Background: a low passenger cart has a floor of 2 mm steel sheet. In the rear footwell it spans 500 mm between two frame rails and needs help in between.

- The part runs fore and aft between two cross members whose facing sides are 365 mm apart; they are 60 high.
- Its top lies level with theirs, and the sheet is welded onto all of them.
- Its centre line lies 105 mm from the cart's middle; a second one mirrors it.
- Cable runs 36 wide pass at the middle and 190 mm to each side, centred 30 mm below the sheet. Keep clear of them.
- Load: 1 kN from one heel, anywhere along the length.
- Road spray and salt from below.
- 80 a year.

One heel in mid-span bends the bearer most. Taken as simply supported, that is 1,000 N x 365 mm / 4 = 91 N m. A 30 x 30 x 2 hollow section in S355 sees about 50 MPa from it, so a heavier section would only add mass.

At 30 wide, the bearer reaches from 90 to 120 mm off the cart's middle. The cable runs end at 18 and begin again at 172, so nothing has to be notched. Its flat top gives the sheet a broad seat to weld to, and the pair cuts the widest open span between the two rails from 500 to 180 mm.

The piece is a plain square-sawn length of 365 mm without holes. Welding closes both ends against the cross members, and the whole frame is painted afterwards.

CAD program (build123d, mm):

```python
"""Floor bearer."""

from math import acos, sin, tan
from build123d import *

CUT = Mode.SUBTRACT
SEAT_Y = (735, 1600)
SEAT_TUBES = 400
LIGHT = (30, 30, 2)
RAIL_END = 1880
TIE_YS = (SEAT_Y[0], SEAT_Y[0] + SEAT_TUBES, 1540, RAIL_END - 20)


def track(points, closed=False):
    """Straights through the corners (u, v), joined by an arc where a corner gives a radius as its third number."""
    return bent([Vector(p[0], p[1], 0) for p in points], [p[2] if len(p) > 2 else 0 for p in points], closed)


def bent(spots, radii, closed=False):
    """A path in space through the spots, rounded at each by its radius."""
    turns = []
    for k, (p, r) in enumerate(zip(spots, radii)):
        if r and (closed or 0 < k < len(spots) - 1):
            a, b = (spots[k - 1] - p).normalized(), (spots[(k + 1) % len(spots)] - p).normalized()
            half = acos(a.dot(b)) / 2
            turns.append((p + a * (r / tan(half)), p + (a + b).normalized() * (r / sin(half) - r), p + b * (r / tan(half))))
        else:
            turns.append((p,))
    path = []
    for k, turn in enumerate(turns):
        if len(turn) == 3:
            path.append(Edge.make_three_point_arc(*turn))
        if closed or k < len(turns) - 1:
            path.append(Edge.make_line(turn[-1], turns[(k + 1) % len(turns)][0]))
    return Wire(path)


def outline(points, plane=Plane.XY):
    return plane * Face(track(points, True))


def inset(points, by):
    """The outline moved inward; its radii shrink or grow with it."""
    spots = [Vector(p[0], p[1], 0) for p in points]
    way = 1 if sum(spots[k - 1].cross(p).Z for k, p in enumerate(spots)) > 0 else -1
    moved = []
    for k, p in enumerate(spots):
        a, b = (p - spots[k - 1]).normalized(), (spots[(k + 1) % len(spots)] - p).normalized()
        q = p + Vector(-a.Y - b.Y, a.X + b.X, 0) * (way * by / (1 + a.dot(b)))
        r = points[k][2] if len(points[k]) > 2 else 0
        moved.append((q.X, q.Y, r and r - by * (1 if a.cross(b).Z * way > 0 else -1)))
    return moved


def rect(u0, u1, v0, v1, r=0):
    return [(u0, v0, r), (u1, v0, r), (u1, v1, r), (u0, v1, r)]


def centred(w, h, r=0):
    return rect(-w / 2, w / 2, -h / 2, h / 2, r)


def prism(shape, start, end, plane=Plane.XY, mode=Mode.ADD):
    """Extrudes an outline or a face between two offsets of its plane."""
    section = outline(shape) if isinstance(shape, list) else shape
    return extrude(plane.offset(min(start, end)) * section, abs(end - start), dir=plane.z_dir, mode=mode)


def rod(d, z0, z1, places=(Location(),), mode=Mode.ADD):
    """A cylinder along the Z of each place."""
    add([place * Solid.make_cylinder(d / 2, z1 - z0, Plane.XY.offset(z0)) for place in places], mode=mode)


def drill(d, places, depth, piece=Location()):
    """A hole down the -Z of each place; piece is where the piece stands among those places."""
    rod(d, -depth, 1, [piece.inverse() * place for place in places], CUT)


def box_tube(w, h, wall, length, mitres=(0, 0)):
    """Hollow section along Z from 0, w along X and h along Y; a mitre leans its end about X."""
    section = centred(w, h, 1.5 * wall)
    prism(outline(section) - outline(inset(section, wall)), -h * bool(mitres[0]), length + h * bool(mitres[1]))
    for z, angle, keep in zip((0, length), mitres, (Keep.TOP, Keep.BOTTOM)):
        if angle:
            split(bisect_by=Plane(Pos(0, 0, z) * Rot(angle, 0, 0)), keep=keep)


def member(section, length, place=Location(), holes=(), mitres=(0, 0)):
    """A length of hollow section with its (diameter, places, depth) holes."""
    with BuildPart() as p:
        box_tube(*section, length, mitres)
        for hole in holes:
            drill(*hole, place)
    return p.part


def make_floor_bearer():
    return member(LIGHT, TIE_YS[2] - TIE_YS[1] - 40)


result = make_floor_bearer(*())
```
